Design the left of two side plates that form the forearm of a bottle-packing arm. The other plate is driven; this one follows through a cross tie.

- Datum: elbow axis. The wrist axis is 425 mm along the plate; the tie is at 212.5 mm.
- Elbow: a bearing drum with a 71.9 mm spigot passes through, held by six M5 screws on 84 mm, the first at 30° to the plate's line.
- Tie: one 10 mm dowel at its centre and four M6 screws on 26 mm, at 45°.
- Wrist: a bearing 62 mm outside and 16 wide, on a pin with a 40 mm shank. It must float 1 mm either way. A 104 mm cap closes it from outside with four M8 bolts on 86 mm, at 45°.
- Load: up to 1.1 kN across the plate at the wrist.
- Keep it light, since the shoulder lifts it. 40 a year.

The two axes must be parallel and 425 mm apart, while the outline is free. That suits 19 mm S355 plate: laser-cut, with both bearing places and the tie's dowel hole then machined in one set-up. The dowel sets this plate's angle to the driven one, and an error there doubles at the wrist.

At the wrist, the 62 mm seat is 17 mm deep for a 16 mm bearing. That gives the inward float; the cap gives the other millimetre. A 2 mm lip with a 55 mm hole remains behind it and clears the pin.

The plate tapers from 124 to 84 mm, with round ends of 144 and 110 mm to carry the screw circles. Four slots take out weight and leave solid metal round the tie. Bending is greatest there: 1.1 kN x 212.5 mm = 234 N m, and 234,000 / 24,800 mm³ is about 9 N/mm² beside the slots. The thickness is therefore set by the bearing seat, not by strength.

The part in build123d (millimetres):

```python
"""Left forearm plate."""

from math import acos, atan2, cos, degrees, hypot, radians, sin, tan
from build123d import *

X, Y, Z = Vector(1, 0, 0), Vector(0, 1, 0), Vector(0, 0, 1)
CUT = Mode.SUBTRACT
SIDES = (-1, 1)


def polar(r, angle, about=(0, 0)):
    return about[0] + r * cos(radians(angle)), about[1] + r * sin(radians(angle))


T19 = 19.05
CLEAR = {4: 4.5, 5: 5.5, 6: 6.6, 8: 9, 10: 11}
FOREARM, FOREARM_DIR = 425, -115.5
CRANK, CRANK_DIR = 150, 50
ELBOW_R = 72
WRIST_R = 55
TIE_PCD = 26
TIE_DOWEL_D = 10
BEARING_D = 62
BEARING_W = 16
BEARING_LIP = 55
WRIST_FLOAT = 1
DRUM_SPIGOT = 72
DRUM_PCD = 84
WRIST_CAP_PCD = 86


def on(point, normal=Z, x_dir=None):
    """The place whose z is that normal."""
    normal = Vector(normal)
    return Plane(origin=point, z_dir=normal, x_dir=x_dir or (Y if abs(normal.X) > 0.9 else X)).location


def pegs(d, points, along, length, mode=Mode.ADD):
    with Locations(*[on(p, along) for p in points]):
        Cylinder(d / 2, length, align=(Align.CENTER, Align.CENTER, Align.MIN), mode=mode)


def holes(d, points, along, depth):
    pegs(d, points, along, depth, CUT)


def circle_of(pcd, count, z=0, start=None, about=(0, 0)):
    return [(*polar(pcd / 2, (180 / count if start is None else start) + 360 * k / count, about), z) for k in range(count)]


def outline(points, plane=Plane.XY):
    """A polygon; a third number rounds that corner."""
    ends = []
    for before, here, after in zip(points[-1:] + points[:-1], points, points[1:] + points[:1]):
        p, r = Vector(*here[:2]), here[2] if len(here) > 2 else 0
        a, b = (Vector(*before[:2]) - p).normalized(), (Vector(*after[:2]) - p).normalized()
        half = radians(a.get_angle(b)) / 2
        ends.append((p + a * (r / tan(half)), p + (a + b).normalized() * (r / sin(half) - r), p + b * (r / tan(half))) if r else (p, None, p))
    with BuildSketch(plane) as sketch:
        with BuildLine():
            for (start, middle, end), following in zip(ends, ends[1:] + ends[:1]):
                if middle is not None:
                    ThreePointArc(start, middle, end)
                Line(end, following[0])
        make_face()
    return sketch.sketch


def wrapped(*circles):
    """The outline stretched round circles (x, y, r), listed anticlockwise."""
    corners = []
    for a, b in zip(circles, circles[1:] + circles[:1]):
        out = degrees(atan2(b[1] - a[1], b[0] - a[0]) - acos((a[2] - b[2]) / hypot(b[0] - a[0], b[1] - a[1])))
        corners.append((polar(a[2], out, a), polar(b[2], out, b), out))
    with BuildSketch() as sketch:
        with BuildLine():
            for (start, end, out), following, c in zip(corners, corners[1:] + corners[:1], circles[1:] + circles[:1]):
                Line(start, end)
                ThreePointArc(end, polar(c[2], out + (following[2] - out) % 360 / 2, c), following[0])
        make_face()
    return sketch.sketch


def slot(origin, angle, start, end, offset, width, depth):
    with BuildSketch() as sketch:
        with Locations(Location(origin, angle) * Location(((start + end) / 2, offset))):
            SlotOverall(end - start, width)
    extrude(sketch.sketch, depth, Z, mode=CUT)


tail = False

with BuildPart() as part:
    extrude(outline([(0, -62), (FOREARM, -42), (FOREARM, 42), (0, 62)]), T19, Z)
    pegs(2 * ELBOW_R, [(0, 0, 0)], Z, T19)
    pegs(2 * WRIST_R, [(FOREARM, 0, 0)], Z, T19)
    for s in SIDES:
        slot((0, 0), -s * 1.5, 80, 182, s * 28, 24, T19)
        slot((0, 0), -s * 1.5, 244, 358, s * 28, 20, T19)
    if tail:  # a lever that only the driven plate has
        pin = polar(CRANK, CRANK_DIR - FOREARM_DIR)
        extrude(wrapped((0, 0, 55), (*pin, 26)), T19, Z)
        holes(12, [(*pin, 0)], Z, T19)
    holes(DRUM_SPIGOT, [(0, 0, 0)], Z, T19)
    holes(5, circle_of(DRUM_PCD, 6), Z, T19)
    holes(BEARING_LIP, [(FOREARM, 0, 0)], Z, T19)
    holes(BEARING_D, [(FOREARM, 0, T19)], -Z, BEARING_W + (0 if tail else WRIST_FLOAT))
    holes(8, circle_of(WRIST_CAP_PCD, 4, about=(FOREARM, 0)), Z, T19)
    holes(CLEAR[6], circle_of(TIE_PCD, 4, about=(FOREARM / 2, 0)), Z, T19)
    holes(TIE_DOWEL_D, [(FOREARM / 2, 0, 0)], Z, T19)

result = part.part
```
